Background: a walking harness has a padded belt, and this strap runs round it and carries the load that the pad only spreads.

What it must do:

- go round a belt about 0.9 m in girth in the middle size, and close at the front;
- take the pull of two ring straps sewn to it, up to 2 kN each in a fall. Their inner edges lie about 105 mm from the middle of the front;
- close with a side-release clasp for 50 mm webbing, rated 2 kN. The clasp has a 6 mm bar on one half and a ladder lock with a 3.5 mm opening on the other;
- be tightened by hand, with the loose end clear of the ring straps;
- never pull out of the clasp;
- withstand sweat and disinfectant.

120 a year, over three sizes.

The clasp takes 50 mm webbing, so I use woven polyester of 50 × 1.5 mm. At 15 kN it is far stronger than the 2 kN clasp, which remains the limit of the closure.

One end is sewn round the clasp's bar. Four bar tacks of 2 kN hold the loop with 8 kN. The webbing then runs round the belt, over the ring straps, and through the ladder lock.

A straight tail would lie across a ring strap. I turn it down with a mitre fold 66 mm from the middle, so it hangs between about 46 and 96 mm and clears the ring strap at 105 mm.

The tail is 360 mm long and ends in a 45 mm fold of four plies with three bar tacks. At 6 mm thick the fold cannot pass the 3.5 mm opening, so a slipping lock cannot release the strap.

It is cut to length and sewn.

The part in build123d (millimetres):

```python
"""Waist strap."""

import math
from build123d import *

WEB_W = 50
WEB_T = 1.5
SEAM_GAP = 0.2
SEWN_L = 100
LOOP_EYE = 24
TACK_W, TACK_PITCH, TACK_EDGE, TACK_PROUD = 3, 18, 4, 0.15
WIRE = 6
MIDDLE_BAR = (20, 11)
LOCK_AT = 23.5
LOCK_R = 1.5
NIP_GAP = 0.05
CLASP_BAR = -45
TAIL_FOLD = 45
FOLD_PLIES, FOLD_EASE, FOLD_EYE, FOLD_TACKS = 4, 6, 11, 3
VEST_T = 5
WAIST_CLASP_X, WAIST_FOLD_X, WAIST_TAIL = 0, 66, 360
BELT_BACK, BELT_HALF, BELT_BACK_R, BELT_SIDE_Y, BELT_SIDE_R, BELT_TURN = 74, 176, 50, -4, 55, 66
BELT_FACET = 80
BELT_FRONT_R = 50
TAB_AT = 25


def heading(angle):
    return Vector(math.cos(math.radians(angle)), math.sin(math.radians(angle)))


def course(stations):
    """The straights and turns of a band's centre line. A station (x, y, r) is a centre that it passes at radius r, anticlockwise if r is positive; its two ends have r = 0.
    Gives (start, end, direction) of each straight, and (radius, angle) of each turn between them."""
    straights = []
    for (x0, y0, r0), (x1, y1, r1) in zip(stations, stations[1:]):
        way = math.degrees(math.atan2(y1 - y0, x1 - x0) - math.asin((r1 - r0) / math.hypot(x1 - x0, y1 - y0)))
        straights.append((Vector(x0, y0) - heading(way + 90) * r0, Vector(x1, y1) - heading(way + 90) * r1, way))
    turns = [(abs(r), (b[2] - a[2]) % math.copysign(360, r)) for a, b, (_, _, r) in zip(straights, straights[1:], stations[1:])]
    return straights, turns


def course_edge(stations, aside=0):
    """The line that runs beside a course, so far to its left."""
    straights, turns = course(stations)
    with BuildLine() as edge:
        for start, end, way in straights:
            Line(start + heading(way + 90) * aside, end + heading(way + 90) * aside)
        for (x, y, r), (_, _, way), (_, angle) in zip(stations[1:], straights, turns):
            ThreePointArc(*[Vector(x, y) - heading(way + 90 + angle * share) * (r - aside) for share in (0, 0.5, 1)])
    return edge.line


def band_section(stations, thickness):
    """The edge view of a band of cloth or sheet along its course."""
    straights, _ = course(stations)
    with BuildSketch() as section:
        with BuildLine():
            add(course_edge(stations, thickness / 2))
            add(course_edge(stations, -thickness / 2))
            for tip, way in ((straights[0][0], straights[0][2]), (straights[-1][1], straights[-1][2])):
                Line(tip + heading(way + 90) * thickness / 2, tip - heading(way + 90) * thickness / 2)
        make_face()
    return section.sketch


def band(stations, thickness, width):
    section = band_section(stations, thickness)
    with BuildPart() as part:
        extrude(section, amount=width / 2, both=True)
    return part.part


ROUND_BAR = (WIRE + WEB_T) / 2 + 0.05  # webbing's centre line round a bar
LAP = WEB_T + SEAM_GAP
ON_PAD = (VEST_T + WEB_T) / 2
FACET_OUT, FACET_ALONG = heading(-BELT_TURN), heading(-BELT_TURN - 90)
BELT_BACK_CENTRE = Vector(BELT_HALF - BELT_BACK_R, BELT_BACK - BELT_BACK_R)
BELT_SIDE_CENTRE = Vector(BELT_HALF - BELT_SIDE_R, BELT_SIDE_Y)
FACET_START = BELT_SIDE_CENTRE + FACET_OUT * BELT_SIDE_R
BELT_FRONT_CENTRE = FACET_START + FACET_ALONG * BELT_FACET - FACET_OUT * BELT_FRONT_R
BELT_FRONT = BELT_FRONT_CENTRE.Y - BELT_FRONT_R


def round_the_hip(grow, front_grow=0, front=BELT_FRONT_CENTRE):
    """The belt's three corners on the right, from the front."""
    return [(front.X, front.Y, BELT_FRONT_R + grow + front_grow), (BELT_SIDE_CENTRE.X, BELT_SIDE_Y, BELT_SIDE_R + grow + front_grow), (BELT_BACK_CENTRE.X, BELT_BACK_CENTRE.Y, BELT_BACK_R + grow)]


def on_the_left(corners):
    return [(-x, y, r) for x, y, r in reversed(corners)]


ROUND_EDGE, TAIL_LEVEL = LOCK_R + WEB_T / 2, WEB_T + NIP_GAP
LOCK_LEVEL = TAIL_LEVEL + ROUND_EDGE
FOLD_R = 1.5 * WEB_T + 0.05
FOLD_SHIFT = math.pi * FOLD_R / math.sqrt(2)  # a mitre fold carries the webbing this far along and down
WAIST_LEG = (Vector(WAIST_CLASP_X, BELT_FRONT - ON_PAD - WEB_T - ROUND_BAR), Vector(1, 0), -1)


def on_leg(leg, at, stations):
    """Stations (along, outward, r) laid on a leg from at."""
    origin, way, hand = leg
    outward = Vector(-way.Y, way.X) * hand
    points = [(origin + way * (at + u) + outward * n, r * hand) for u, n, r in stations]
    return [(point.X, point.Y, r) for point, r in points]


def backward(stations):
    return [(x, y, -r) for x, y, r in reversed(stations)]


def stop_fold(stations, leg, at, level):
    """A tail that runs along a leg is doubled, and doubled again: four plies, which cannot pass the locking edge."""
    outer, ease_level = FOLD_R + LAP, (FOLD_PLIES - 1) * LAP + FOLD_EASE
    fold = [(0, outer, outer), (-FOLD_EYE, ease_level, -FOLD_EASE), (FOLD_EYE - TAIL_FOLD, ease_level, -FOLD_EASE), (-TAIL_FOLD, 2 * LAP + FOLD_R, FOLD_R),
            (-FOLD_EYE, ease_level, FOLD_EASE + LAP), (0, outer, -FOLD_R), (-TAIL_FOLD, LAP, 0)]
    return stations + on_leg(leg, at, [(u, level + n, r) for u, n, r in fold])


def through_buckle(leg, at):
    """Over the tail at the locking edge, round the middle bar, and out under that edge."""
    return on_leg(leg, at, [(LOCK_AT, LOCK_LEVEL, -LOCK_LEVEL), (*MIDDLE_BAR, -ROUND_BAR), (LOCK_AT, LOCK_LEVEL, ROUND_EDGE)])


def clasped(leg, lap_end, corners):
    """Sewn round a clasp's bar, clockwise round the corners, and through the clasp's ladder lock."""
    x, y, r = corners[0]
    return [(lap_end.X, lap_end.Y, 0), (x, y, LAP - r), *on_leg(leg, CLASP_BAR, [(0, 0, -ROUND_BAR)]), *corners, *through_buckle(leg, 0)]


def waist_strap_course():
    """As far as the mitre fold that turns its tail down."""
    hip = round_the_hip(ON_PAD, WEB_T)  # in front it lies on the ring straps
    lap_end = FACET_START + FACET_ALONG * TAB_AT / 2 + FACET_OUT * (ON_PAD + WEB_T + LAP)
    laced = clasped(WAIST_LEG, Vector(-lap_end.X, lap_end.Y), backward(hip + on_the_left(hip)))
    return laced + on_leg(WAIST_LEG, 0, [(WAIST_FOLD_X - WAIST_CLASP_X, TAIL_LEVEL, 0)])


def waist_tail_course(start=0):
    """Down from the mitre fold, with y away from the body."""
    return stop_fold([(start, 0, 0)], (Vector(0, 0), Vector(1, 0), 1), WAIST_TAIL, 0)


def loop_tacks(stations, lap):
    """The bar tacks that close the loop at the start of a course, each as a place and its depth."""
    loop = next(angle for _, angle in course(stations)[1] if abs(angle) > 150)
    seam = Wire(course_edge(stations, math.copysign(LAP - TACK_PROUD - WEB_T / 2, loop) / 2).edges())
    shares = [at / seam.length for at in range(TACK_EDGE, lap - LOOP_EYE - TACK_W, TACK_PITCH)]
    return [(Plane(origin=seam @ share, x_dir=seam % share, z_dir=(0, 0, 1)), LAP + TACK_PROUD + WEB_T / 2) for share in shares]


def tack_through(at, way, plies):
    return Plane(origin=at, x_dir=heading(way), z_dir=(0, 0, 1)), (plies - 1) * LAP + WEB_T + 2 * TACK_PROUD


def fold_tacks(stations):
    """Through all four plies of the fold that ends a course."""
    straights, turns = course(stations)
    (start, _, way), first = straights[-1], FOLD_EYE + TACK_W
    middle = start + heading(way + math.copysign(90, turns[-1][1])) * LAP / 2
    return [tack_through(middle + heading(way) * (first + k * (TAIL_FOLD - 2 * first) / (FOLD_TACKS - 1)), way, FOLD_PLIES) for k in range(FOLD_TACKS)]


def sewn_band(stations, width, tacks):
    webbing = band(stations, WEB_T, width)
    with BuildPart() as strap:
        add(webbing)
        for place, depth in tacks:
            with Locations(place):
                Box(TACK_W, depth, width - 2 * TACK_EDGE)
    return strap.part


*laced, (x, y, _) = waist_strap_course()
crease = Plane(origin=(x, y - FOLD_R, 0), x_dir=(0, 1, 0), z_dir=(1, 0, -1))
hang = Plane(origin=(x + FOLD_SHIFT, y - 2 * FOLD_R, -FOLD_SHIFT), x_dir=(0, 0, -1), z_dir=(-1, 0, 0))
round_run, down_run = [*laced, (x + WEB_W, y, 0)], waist_tail_course(-WEB_W)
girth = sewn_band(round_run, WEB_W, loop_tacks(round_run, SEWN_L))
tail = hang * sewn_band(down_run, WEB_W, fold_tacks(down_run))
turn = crease * Helix(2 * math.pi * FOLD_R, math.pi * FOLD_R, FOLD_R)
with BuildPart() as strap:
    add(girth)
    add(tail)
    with Locations(crease):
        Box(2 * FOLD_R + WEB_T + SEAM_GAP, 2 * WEB_W, 3 * WEB_W, align=(Align.CENTER, Align.MIN, Align.CENTER), mode=Mode.SUBTRACT)
    sweep(strap.faces().sort_by_distance((x + WEB_T / 2, y, WEB_T / 2))[0], turn, is_frenet=True)

result = strap.part
```
